A servo motor's stator is a ring of twelve separate teeth, each a stack of sheets 44 mm high. This is the repeating sheet; one end sheet closes each stack.
- Radii from the motor's axis: rotor bore 15; slot bottom 23.5; outside held in an aluminium housing bored 54 across.
- The housing goes on at 180 °C and must still grip at 110 °C.
- A 2.5 mm key pin reaches 1 mm inside that bore, at the middle of one tooth.
- The coil needs 3.4 mm on each side of the tooth at the slot bottom, plus film.
- An insulator's peg, 1.3 across corners, presses in at radius 23.8.
- Neighbouring teeth must hook together before the housing goes on.
- The field alternates at 250 Hz at rated speed. Iron loss for the motor: 15 W at most, on iron that counts as 0.25 kg at 1.5 T.
- 20.9 million sheets a year.

Loss and sheer number decide this sheet. M400-50A loses 4 W/kg at 50 Hz and 1.5 T; at 250 Hz that is about 4 · 5^1.5 · 0.25 = 11 W, inside the 15 W. It is 0.5 mm thick and stamped in a progressive die, which also stacks it: two half-sheared pegs of 1.2 mm lock each sheet into the next, so no weld or glue is needed.

The tooth is 4 mm wide, which leaves about 4.3 mm a side at the slot bottom for coil and film. A 6.2 mm shoe gathers the rotor's flux.

One yoke edge has a rib of 0.6 mm radius, the other a groove. The rib's centre stands 0.3 mm off the edge, so it hooks. The back lies on 54.09 mm: 0.11 mm of play with the housing at 180 °C, 0.03 mm of grip with both at 110 °C. Every sheet has the 2.6 mm keyway, so any tooth can take the pin.

CAD program (CadQuery, mm):

```python
"""Stator lamination."""

import math
import cadquery as cq

FRAME = 60
HALF = FRAME / 2
SLOTS = 12
STATOR_D = 54
SHRINK_FIT = 0.09  # the housing goes on at 180 C with 0.11 of play, and is still 0.03 tight at 110 C
BORE_D = 30
SHEET = 0.5
DIMPLE_D = 1.2  # half-sheared pegs, by which the die locks each sheet into the next
DIMPLE_H = SHEET / 2
DIMPLE_FIT = 0.01
TOOTH_DIMPLES = ((17.5, 0), (21.2, 0))
TOOTH_W = 4
YOKE_X = 23.5
SHOE_X = 16.15
SHOE_TIP_X = 15.4
SHOE_W = 6.2
SLOT_R = 0.5
LOCK_AT = 25.6
LOCK_R = 0.6
LOCK_OUT = 0.3  # the rib's middle stands off its edge, so that it hooks into its groove
CLOCK_D = 2.5
CLOCK_L = 4
CLOCK_PLAY = 0.1
PEG_X = 23.8
PEG_D = 1.2


def polar(radius, angle):
    return radius * math.cos(math.radians(angle)), radius * math.sin(math.radians(angle))


def lean(depth, angle):
    return depth * math.tan(math.radians(angle))


def lock(radius, angle):
    return (
        cq.Workplane("XY")
        .center(LOCK_AT, LOCK_OUT)
        .circle(radius)
        .extrude(SHEET)
        .rotate((0, 0, 0), (0, 0, 1), angle)
    )


def segment():
    """One tooth with its share of the yoke: a rib on one edge, a groove in the other, and a keyway in its back."""
    half, tooth, shoe = 180 / SLOTS, TOOTH_W / 2, SHOE_W / 2
    side = [(BORE_D / 2 - 2, shoe), (SHOE_TIP_X, shoe), (SHOE_X, tooth), (YOKE_X, tooth), (YOKE_X, lean(YOKE_X, half)), polar(HALF, half)]
    tee = (
        cq.Workplane("XY")
        .polyline([(x, -y) for x, y in side] + side[::-1])
        .close()
        .extrude(SHEET)
    )
    tee = tee.edges("|Z").filter(lambda e: abs(e.Center().x - SHOE_TIP_X) < 0.01).fillet(0.3)
    tee = tee.edges("|Z").filter(lambda e: e.Center().x > SHOE_X - 0.01 and abs(e.Center().y) < tooth + 0.01).fillet(SLOT_R)

    ring = cq.Workplane("XY").circle((STATOR_D + SHRINK_FIT) / 2).circle(BORE_D / 2).extrude(SHEET)
    keyway = (
        cq.Workplane("XY")
        .center(HALF, 0)
        .rect(2 * (CLOCK_L + CLOCK_PLAY), CLOCK_D + CLOCK_PLAY)
        .extrude(SHEET)
        .edges("|Z")
        .fillet(0.25)
    )
    peg_hole = cq.Workplane("XY").center(PEG_X, 0).circle(PEG_D / 2).extrude(SHEET)
    return (
        tee.intersect(ring)
        .union(lock(LOCK_R, half))
        .cut(lock(LOCK_R + 0.02, -half))
        .cut(keyway)
        .cut(peg_hole)
    )


dimples = cq.Workplane("XY").pushPoints(TOOTH_DIMPLES).circle(DIMPLE_D / 2).extrude(DIMPLE_H)
pegs = (
    cq.Workplane("XY", origin=(0, 0, SHEET))
    .pushPoints(TOOTH_DIMPLES)
    .circle((DIMPLE_D + DIMPLE_FIT) / 2)
    .extrude(DIMPLE_H)
)

result = segment().cut(dimples).union(pegs)
```
